This piece lets a 4.6 g electronic pack cling to a magnet sheet on an insect's back and be lifted off by hand. The sheet is flat, 27 mm long and 14 mm wide, and can hold with about 2.8 kPa over the area that it touches; its front 8 mm must stay clear for a connector. Above, the piece is stuck to soft foam under the pack. The pack must hold on a vertical wall and upside down, with friction of about 0.3 against the sheet. Every gram counts, since the animal carries it. Indoor, dry use; 20 a year.

Hold comes from area, and mass from area times thickness, so the plate should be wide and thin. At 18 × 12 mm it covers 216 mm², which gives 216 × 2.8 kPa = 0.6 N, against a pack weight of 0.045 N. On a wall, friction resists 0.3 × 0.6 = 0.18 N, four times the load.

The length fits the 19 mm left behind the connector. The width leaves 1 mm of the sheet on each side, so a pack set down slightly off centre still has its full hold.

Galvanised steel DX51D is magnetic, and its zinc keeps the faces from rusting in handling. At 0.3 mm the plate weighs 0.51 g; 0.5 mm would add 0.34 g. It is laser-cut and left flat, because any bow opens a gap to the magnet. The corners are rounded to 0.5 mm.

The part in CadQuery (millimetres):

```python
"""Keeper plate."""

import cadquery as cq

SHEET_CORNER = 0.5
KEEPER_L, KEEPER_W, KEEPER_T = 18.0, 12.0, 0.3  # a flat steel plate, which the pad holds with 0.6 N
length = KEEPER_L
width = KEEPER_W
thickness = KEEPER_T

result = (
    cq.Workplane("XY")
    .rect(length, width)
    .extrude(thickness)
    .edges("|Z")
    .fillet(SHEET_CORNER)
)
```
